- Holds a lamp's post on top of a flameproof camera housing. Heights run from the housing's axis.
- Housing: stainless 304 tube, 114 outside and 106 inside, with a hole of 30 to weld into.
- Post: spigot of 19.9 mm, from its shoulder at 70 down to 31. Its O-ring lies between 65.4 and 68; a flat, 1 mm deep, runs from 33 to 39 and faces forward to aim the lamp.
- Flame path along the spigot, below the O-ring: 25 mm unbroken.
- The camera's top is at 26. The housing is open in front during assembly.
- A sunshade, with a hole of 32, passes round the socket at 67 to 68.
- Load: a lamp of 2 kg at height 127, shaking, and 12 bar from inside.
- Rain outside.
- 120 a year.

Anything that breaks the fit must stay below the flame path, so the set screw goes inside the housing. An M5 thread at height 36 looks forward, where a key reaches it through the open front, and meets the post's flat. From the flat's top at 39 to the O-ring at 65.4 the fit is unbroken for 26 mm.

That gives a sleeve 39 mm long, from 31 to 70. It ends 5 mm above the camera, and its top carries the post's shoulder just above the sunshade. The test pressure pushes the post out with π/4 × 20² × 1.2 = 377 N; the screw's tip in the sunk flat holds it.

The sleeve is turned from 304, like the housing, for a sound weld. It is 29.8 outside, 0.2 less than the hole. The 20 mm bore leaves 4.9 of wall for the thread, and is finished after welding, which would pull it out of round.

CAD program (OpenSCAD, mm):

```openscad
// Lamp socket. Its set screw lies inside the camera's housing, behind the flame path, and looks ahead.

$fn = 96;

EDGE = 0.5;
LEAD = 1;
WELD_GAP = 0.2;
SOCKET_D = 30;
SOCKET_TOP = 70;
SOCKET_IN = 31;
SOCKET_BORE = 20;
POST_SCREW_AT = 36;

d = SOCKET_D - WELD_GAP;

// Half the section of a round piece
module section() {
    inner = SOCKET_BORE / 2;
    outer = d / 2;
    polygon([
        [inner, SOCKET_IN + EDGE],
        [inner + EDGE, SOCKET_IN],
        [outer - EDGE, SOCKET_IN],
        [outer, SOCKET_IN + EDGE],
        [outer, SOCKET_TOP - EDGE],
        [outer - EDGE, SOCKET_TOP],
        [inner + LEAD, SOCKET_TOP],
        [inner, SOCKET_TOP - LEAD]
    ]);
}

difference() {
    rotate_extrude() section();
    translate([0, 0, POST_SCREW_AT])
        rotate([0, 90, 0])
            cylinder(d = 5, h = d / 2 + 1);
}
```
